Inside a robot's housing, a spinning brush throws dust towards a belt drive. We need a partition between them. Take x across the module, y along the row, z above the glass, in millimetres.

The bristles sweep to y = -129. A tyre behind reaches y = -123, between x = 260 and 273. The partition has to pass between the two without touching.

It is held on a side plate whose face is x = 279 and whose top is z = 56, by M4 screws through holes at y = -114, z = 22 and 48. Only the screw heads' side is reachable once the housing is closed.

Around it: floor at z = 13; the cover's inner wall at x = 190 near z = 20, leaning 3 degrees towards the plate, but cut away for the brush as far as y = -121, which leaves it open up to about z = 57 where the partition stands; the roof's inside at about z = 105 at x = 204, 106 at 228, 95 at 243 and 88 from 258 on. The cover is lifted off upward and its position varies by about a millimetre.

No load but dust and air. 200 a year.

Six millimetres lie between bristles and tyre, so this must be thin sheet. I use 1.5 mm 5052, laser cut and folded once. Its middle stands at y = -125.5, which leaves 2.7 mm to the bristles and 1.7 mm to the tyre.

The fold turns a flange back along the side plate to y = -107. Two clinch nuts are pressed into it, because nobody can hold a loose nut in there.

The outline follows the cover in straight lines, 2 mm inside its wall and up to 5 mm inside its roof, with 6 mm at the rounded top corner. Between x = 243 and 258 the roof sags below a straight line. An outline corner at x = 243, z = 93 would leave only about 1 mm near x = 253, and the cover's own millimetre would use that up and let it scrape. So that corner stands at z = 91, which leaves about 1.5 mm. Below z = 57, where the cover is open for the brush, the slot between the partition and the edge of that opening is about 4 mm. The foot stays 0.5 mm above the floor. The last 8 mm beside the plate stop at z = 56, level with the plate's top. With those gaps it is a baffle and not a seal: it stops most of the thrown dust, but some can fly straight through the slot and over the last 8 mm, and fine dust can still drift past.

It is powder coated black.

The part in OpenSCAD (millimetres):

```openscad
// Upper dust wall. Parts the brush from the belts, and is screwed to the outer plate.

$fn = 96;

RIM_Z = 20;
COVER_X = 188;
COVER_LENGTH = 450;
COVER_DRAFT = 3;
COVER_EDGE_R = 10;
COVER_WALL = 2.2;
DECK_Z = 90;
LEAN = tan(COVER_DRAFT);
BASE_TOP = 13;
OUTER_X = 279;
PLATE_TOP = 56;
DUST_Y = -125.5;
DUST_T = 1.5;
DUST_GAP = 2;
DUST_FLANGE_END = -107;
DUST_SCREW_Y = -114;
DUST_SCREW_Z = [22, 48];
DUST_DIP = 2;  // lowers the outline's corner at x = 243, beyond which the roof sags below a straight line
CLINCH_HOLE = 5.4;

// The highest the wall may reach under the cover's roof, by distance from the cover's inner wall
ROOF_10 = 102;
ROOF_16 = 103;
ROOF_40 = 104;
ROOF_55 = 93;
ROOF_70 = 86;

function arc(centre, r, from, to, steps = $fn / 4) =
    [for (k = [0:steps]) let (a = from + (to - from) * k / steps) centre + r * [cos(a), sin(a)]];

// The section of the bent sheet, from the cover's inner wall to the end of its flange on the outer plate.
module dust_section() {
    inner_r = DUST_T;
    outer_r = inner_r + DUST_T;
    front = DUST_Y - DUST_T / 2;
    bend = [OUTER_X - outer_r, front + outer_r];
    polygon(concat(
        [[COVER_X, front]],
        arc(bend, outer_r, -90, 0),
        [[OUTER_X, DUST_FLANGE_END], [OUTER_X - DUST_T, DUST_FLANGE_END]],
        arc(bend, inner_r, 0, -90),
        [[COVER_X, front + DUST_T]]
    ));
}

// In X and Z: from the base plate to the cover's inner wall and roof.
module dust_outline() {
    inner = COVER_X + COVER_WALL + DUST_GAP;
    foot = BASE_TOP + 0.5;
    top = ROOF_10 - COVER_EDGE_R;
    polygon([
        [inner, foot],
        [inner + (top - RIM_Z) * LEAN, top],
        [COVER_X + 16, ROOF_16],
        [COVER_X + 40, ROOF_40],
        [COVER_X + 55, ROOF_55 - DUST_DIP],
        [COVER_X + 70, ROOF_70],
        [OUTER_X - 8, ROOF_70],
        [OUTER_X - 8, PLATE_TOP],
        [OUTER_X, PLATE_TOP],
        [OUTER_X, foot]
    ]);
}

difference() {
    intersection() {
        linear_extrude(DECK_Z + 30) dust_section();
        rotate([90, 0, 0]) linear_extrude(COVER_LENGTH / 2) dust_outline();
    }
    for (z = DUST_SCREW_Z)
        translate([OUTER_X, DUST_SCREW_Y, z])
            rotate([0, 90, 0])
                cylinder(d = CLINCH_HOLE, h = 4 * DUST_T, center = true);
}
```
